The rear shell of a quadcopter's tilting camera head closes on a front shell, 30.6 x 53.4 mm, at the upright plane through the tilt axis. From that axis, a servo 8.4 mm thick lies across the joint from 3.6 mm right to 12.6 left and 5 below to 16 above, and its 7 mm collar goes on out through the head's left side; a day camera stands ahead of it, wholly in the front shell, with a foam pad between the two; a thermal camera, 17 mm square and centred 16 below, reaches 6 mm behind the joint and has a 2 mm foam pad on its back; and a hollow 8 mm axle with 10.4 mm collars enters from the right, bringing the camera leads. Pilot holes in the front shell take 2.2 x 9.5 mm tapping screws at 11.6 left and right, 14 below, and at 10.4 right, 21 above. The body's wall stands 35 mm behind the axis while the head turns through 105°, driven by a small servo; 150 a year.

Closing this shell should fix everything inside without more screws. Its half of the axle's bore shuts on the neck between the two collars, its pocket holds the servo, which keeps the day camera forward through the pad between them, and the thermal camera's pocket is 7.4 mm deep, so the foam is squeezed from 2 to 1.4 mm and keeps the camera forward.

The shell is 16 mm deep with its rear edges chamfered by 1.3 mm. Its corners then sweep 30.5 mm from the axis, 4.5 mm clear of the wall behind. The screws seat only 4.5 mm behind the joint, at the bottom of deep 4.6 mm counterbores, so that 5 mm of their 9.5 mm bites in the front shell.

A small servo wants a light head. Three pockets go down behind and above the parts to a 2 mm back wall. It is an ABS print on its back with a 20% core, so all of the pockets open upward. With that core these three save no weight: their 4.7 cm3 would hold only 0.9 cm3 of plastic, and printed walls of 0.8 mm round them bring back 1.1. They can be left out: it is the core that keeps the shell light.

The model, in build123d:

```python
"""Camera back."""

from build123d import *

WALL = 2
HEAD_W, HEAD_H, HEAD_HALF, HEAD_CORNER = 30.6, 53.4, 16, 4.7
LENS_D = 16
DAY_Z = 6.7
THERMAL_Z = -16
SERVO_X, SERVO_T, SERVO_Z, SERVO_COLLAR = (-3.6, 12.6), 8.4, (-5, 16), 7
AXLE_D = 8
AXLE_COLLAR = 10.4
HEAD_SCREWS = [(11.6, -14), (-11.6, -14), (-10.4, 21)]
HEAD_SEAT = 4.5
HEAD_POCKETS = [((-13, -4), (-5.5, 13)), ((-1.6, 10.6), (-3, 14)), ((-6, 12), (18.4, 23.6))]  # hollows behind and above the parts; across and up
DAY_SIZE, DAY_DEPTH, THERMAL_SIZE, THERMAL_DEPTH = (20, 17), (-9, -5.6), (17, 17), (-7.5, 6)  # each camera's body, its front and its back
FOAM_GAP = 1.4
CUT = Mode.SUBTRACT


def block(x, y, z, mode=Mode.ADD, corner=0):
    """A box between the given limits, with its upright edges rounded."""
    with BuildSketch(Plane.XY.offset(min(z))) as plan:
        with Locations((sum(x) / 2, sum(y) / 2)):
            size = abs(x[1] - x[0]), abs(y[1] - y[0])
            RectangleRounded(*size, corner) if corner else Rectangle(*size)
    extrude(plan.sketch, abs(z[1] - z[0]), mode=mode)


def rounds(points, d, span, mode=Mode.ADD, plane=Plane.XY):
    """Bosses or holes at points of a plane, between two heights above it."""
    with BuildSketch(plane.offset(min(span))) as plan:
        with Locations(*points):
            Circle(d / 2)
    extrude(plan.sketch, abs(span[1] - span[0]), dir=plane.z_dir, mode=mode)


def about(size, middle=0):
    return middle - size / 2, middle + size / 2


def head_room():
    """Pockets for the servo, the cameras, the axle and the leads."""
    with BuildPart() as room:
        block((SERVO_X[0] - 0.15, SERVO_X[1] + 0.15), about(SERVO_T + 0.3), (SERVO_Z[0] - 0.15, SERVO_Z[1] + 0.15))
        rounds([(0, 0)], SERVO_COLLAR + 0.4, (0, HEAD_W), plane=Plane.YZ)
        rounds([(0, 0)], AXLE_D, (-HEAD_W, 0), plane=Plane.YZ)
        block((AXLE_X - AXLE_NECK[0] - 0.2, SERVO_X[0]), about(AXLE_COLLAR + 0.6), (-7.5, 13))
        block(about(DAY_SIZE[0] + 0.5), (DAY_DEPTH[0], 0), about(DAY_SIZE[1] + 0.5, DAY_Z))
        block(about(THERMAL_SIZE[0] + 0.5), (THERMAL_DEPTH[0], THERMAL_DEPTH[1] + FOAM_GAP), about(THERMAL_SIZE[1] + 0.5, THERMAL_Z))
        rounds([(0, DAY_Z), (0, THERMAL_Z)], LENS_D, (0, HEAD_HALF), plane=Plane.XZ)
    return room.part


AXLE_NECK = (1, 3.6)
AXLE_X = AXLE_NECK[1] - 0.2 - HEAD_W / 2

room = head_room()
with BuildPart() as back:
    with BuildSketch(Plane.XZ):
        RectangleRounded(HEAD_W, HEAD_H, HEAD_CORNER)
    extrude(amount=-HEAD_HALF)
    chamfer(back.faces().sort_by(Axis.Y)[-1].edges(), 1.3)
    add(room, mode=CUT)
    for across, up in HEAD_POCKETS:
        block(across, (0, HEAD_HALF - WALL), up, CUT)
    rounds(HEAD_SCREWS, 2.5, (-HEAD_SEAT, 0), CUT, Plane.XZ)
    rounds(HEAD_SCREWS, 4.6, (-HEAD_HALF, -HEAD_SEAT), CUT, Plane.XZ)

result = back.part
```
